First gear of a toy's wheel drive, two per toy, 200,000 a year. Distances run outward from the motor's front face.

The shaft is 2 mm thick and 6 long, with a straight knurl of 2.2 from 3.4 to 5.7. The motor's nose ends at 1.6. The mating gear is greased acetal: module 0.5, 20° pressure angle, 24 teeth, profile shift -0.35. It lies from 3.85 to 6.45, on an axis 8.2 away. A further gear sweeps across the shaft's end from 7.0 outward.

The pinion is fitted to the motor first, and then goes through a 6.15 mm hole, in which the motor's nose comes to sit. It runs at about 8,300 rpm and passes 2.6 mN m at most. It must not slip on the shaft.

Centre distance and hole together settle the teeth. Nine teeth against 24 give a nominal distance of 0.25 × 33 = 8.25. The axes stand 0.05 closer, which keeps a tooth pair in mesh when the gears ride apart on their pins. The tip diameter is 5.75 and passes the 6.15 hole; with ten teeth it would be 6.25 and wouldn't.

A profile shift of +0.35 thickens the roots of so few teeth and matches the mating gear's shift. The load is small: 2.6/2.25 = 1.2 N at the pitch circle.

Nylon PA6 runs well on greased acetal, and injection moulding forms the teeth without further work. The pinion is 3 wide and ends 0.8 before the next gear. Its bore is 1.98 with a lead-in at both ends, so the knurl's ridges cut in and hold it. Between bore and tooth root, 0.86 of wall remains.

The model, in build123d:

```python
"""Motor pinion. Its inner end is on z = 0, 3.2 from the motor's front face, and z runs outward."""

import math
from build123d import *

MODULE, PRESSURE_ANGLE, SHIFT, BACKLASH = 0.5, 20, 0.35, 0.1
PINION_ADDENDUM, WHEEL_ADDENDUM, DEDENDUM = 0.9, 0.95, 1.15  # modules
PINION = 9
KNURL_BORE = 1.98
PINION_WIDE = 3


def tan(degrees):
    return math.tan(math.radians(degrees))


def polar(r, degrees):
    return r * math.cos(math.radians(degrees)), r * math.sin(math.radians(degrees))


def spun(plane, profile):
    """A solid of revolution about the plane's normal, from (radius, height) corners."""
    return plane * Solid.revolve(Face(Wire.make_polygon([(r, 0, z) for r, z in profile])), 360, Axis.Z)


def toothed(teeth, shift):
    """An involute gear's outline, with a tooth on the x axis."""
    pitch, involute = MODULE * teeth / 2, lambda a: math.degrees(math.tan(a) - a)
    base, root = pitch * math.cos(math.radians(PRESSURE_ANGLE)), pitch + MODULE * (shift - DEDENDUM)
    tip = pitch + MODULE * (shift + (PINION_ADDENDUM if shift > 0 else WHEEL_ADDENDUM))
    thick = MODULE * (math.pi / 2 + 2 * shift * tan(PRESSURE_ANGLE)) - BACKLASH / 2
    half = lambda r: math.degrees(thick / 2 / pitch) + involute(math.radians(PRESSURE_ANGLE)) - involute(math.acos(min(base / r, 1)))
    start = max(base, root)
    radii = [root] * (root < base) + [start + (tip - start) * share for share in (0.05, 0.35, 0.7, 1)]
    edges = []
    for k in range(teeth):
        at, step = 360 * k / teeth, 360 / teeth
        rise, fall = ([polar(r, at + way * half(r)) for r in radii] for way in (-1, 1))
        edges += [Edge.make_spline(rise), Edge.make_line(rise[-1], fall[-1]), Edge.make_spline(fall[::-1]), Edge.make_line(fall[0], polar(radii[0], at + step - half(radii[0])))]
    return Face(Wire(edges))


def through(d, low, high):
    """A bore with a lead-in at both ends."""
    return spun(Plane.XY, [(0, low), (d / 2 + 0.15, low), (d / 2, low + 0.15), (d / 2, high - 0.15), (d / 2 + 0.15, high), (0, high)])


with BuildPart() as gear:
    extrude(toothed(PINION, SHIFT), PINION_WIDE)
    add(through(KNURL_BORE, 0, PINION_WIDE), mode=Mode.SUBTRACT)

result = gear.part
```
